Four motor drivers on a mower's control board need cooling inside a sealed plastic tub, without a fan.

Datum: the middle of the board's rear edge, x forward, y left; z = 0 at the board's underside.
- The board covers x = 0 to 120 and y = ±80.
- Its six posts pass through the part at (6, ±50), (58, ±75) and (110, ±75). They are 6.6 mm across, and ribs beside them offer seats at z = -6.
- The drivers are at (26, ±55), (96, 10) and (96, -56). Thermal pads of 20 x 20 mm, at 3 W/m K, fill the 3 mm under the board.
- Heat: about 4 W in all, 2.2 W of it from the driver at (96, 10).
- Room: a moving motor housing comes to x = 125; axle clamps start at y = ±88.
- 50,000 a year.

With no fan and a closed tub, what counts is area. A plate of 126 x 168 mm fills the room between motor housing and axle clamps, with a few millimetres to spare. Counting only its lower face, bare aluminium that faces down in still air sheds about 4 W/m² K, so 4 W would warm it by about 48 K above the tub's air. Black anodising makes it radiate as well, for about 8 W/m² K in all and 24 K, so the plate must be anodised black after tumbling.

Seats and pads leave 3 mm for its thickness. In aluminium 5052 that spreads the heat well: from the hottest driver to the plate around it the drop is near 1 K, while the pad itself costs 2.2 W x 2.5 K/W = 5.5 K. Fins would add height that the seats do not give.

The plate needs no screws of its own. Six 7.2 mm holes drop over the board's posts with 0.3 mm all round, and the board presses it onto its seats through the pads. A compound die cuts outline and holes in one stroke, which keeps it flat for the pads. Tumbling takes off the burrs, which could otherwise cut the pads.

CAD program (FreeCAD, mm):

```python
"""Heat sink. The origin lies 8 mm behind the brief's datum and 6 mm below it, so that z = 0 is the plate's underside."""

import FreeCAD as App
import Part
from FreeCAD import Vector

SIDES = (1, -1)
BOARD_SCREWS = [(14, 50), (66, 75), (118, 75)]
SINK = (4, 130, -84, 84, 6)
SINK_T = 3
SINK_HOLE = 7.2


def pairs(points):
    """Each point and its mirror image."""
    return [(x, side * y) for x, y in points for side in SIDES]


x0, x1, y0, y1, r = SINK
sink = Part.makeBox(x1 - x0, y1 - y0, SINK_T, Vector(x0, y0, 0))
sink = sink.makeFillet(r, [e for e in sink.Edges if e.BoundBox.ZLength > SINK_T / 2])
holes = [Part.makeCylinder(SINK_HOLE / 2, SINK_T + 2, Vector(x, y, -1)) for x, y in pairs(BOARD_SCREWS)]
sink = sink.cut(holes)

result = sink
Part.show(result)
```
